A brake lever inside a vehicle's hull swings about 29 degrees on an upright post, which is the part wanted. The lever's hub has two plain plastic bushes of 16 mm bore and is 35.6 mm long over their flanges; its middle must lie 33 mm above a 6 mm steel base plate, level with the rods that work it. The plate has a 16.2 mm hole for the post and lies flat on the hull's floor. A washer 2 mm thick and an M8 x 16 screw keep the hub on from above. The lever pushes sideways with up to 2.17 kN at its hub's middle. Yearly need: three.

Everything here is round and on one axis, so the post is turned from S355 bar, which also welds to the base plate.

From below it has a 16 mm spigot, a 22 mm shoulder 15 mm high, and a journal. The spigot is 5 mm long in the 6 mm plate, so nothing stands out underneath. The shoulder lifts the hub to its height. The journal is 15.95 mm across, to run in the bushes, and 36 mm long: the washer clamps on its end and leaves the hub 0.4 mm of play.

At the shoulder 2.17 kN x 18 mm = 39 N m bends the journal, which makes 98 MPa. The hole for the M8 thread goes 19 mm down from the top and ends 17 mm above that section, so it does not weaken it.

The model, in FreeCAD:

```python
"""Lever post. The lever's hub turns on its journal, level with the rods; z = 0 is the top of the base plate."""

import FreeCAD as App
import Part
from FreeCAD import Vector

SPACER_L = 36
ARM_BUSH = (16, 18, 12, 24, 1)  # bore, outside, length, flange, its thickness
BRAKE_BASE_T = 6
BRAKE_POST_D = 22
BRAKE_SPIGOT, BRAKE_POSTS = 16, (15, 27)  # the spigot's diameter; the height of this post's shoulder, and of two other posts on the plate


def drill(shape, places, d, depth=12):
    """Holes along z of each place, depth to either side of it."""
    for x, y, z in places:
        shape = shape.cut(Part.makeCylinder(d / 2, 2 * depth, Vector(x, y, z - depth)))
    return shape


def chamfered(shape, rims, size):
    """Chamfers the circular edges around z given by their (r, z)."""
    edges = [
        e for e in shape.Edges
        if isinstance(e.Curve, Part.Circle)
        and any(abs(e.Curve.Radius - r) < 1e-4 and abs(e.Curve.Center.z - z) < 1e-4 for r, z in rims)
    ]
    return shape.makeChamfer(size, edges)


def post_foot():
    """The spigot of a post, which stands in the base."""
    return Part.makeCylinder(BRAKE_SPIGOT / 2, BRAKE_BASE_T - 1, Vector(0, 0, 1 - BRAKE_BASE_T))


seat, top, journal = BRAKE_POSTS[0], BRAKE_POSTS[0] + SPACER_L, (ARM_BUSH[0] - 0.05) / 2
post = post_foot().multiFuse([
    Part.makeCylinder(BRAKE_POST_D / 2, seat),
    Part.makeCylinder(journal, top - seat, Vector(0, 0, seat)),
]).removeSplitter()
post = chamfered(post, [(BRAKE_SPIGOT / 2, 1 - BRAKE_BASE_T), (BRAKE_POST_D / 2, seat), (journal, top)], 0.5)
post = drill(post, [(0, 0, top)], 8, 19)

result = post
Part.show(result)
```
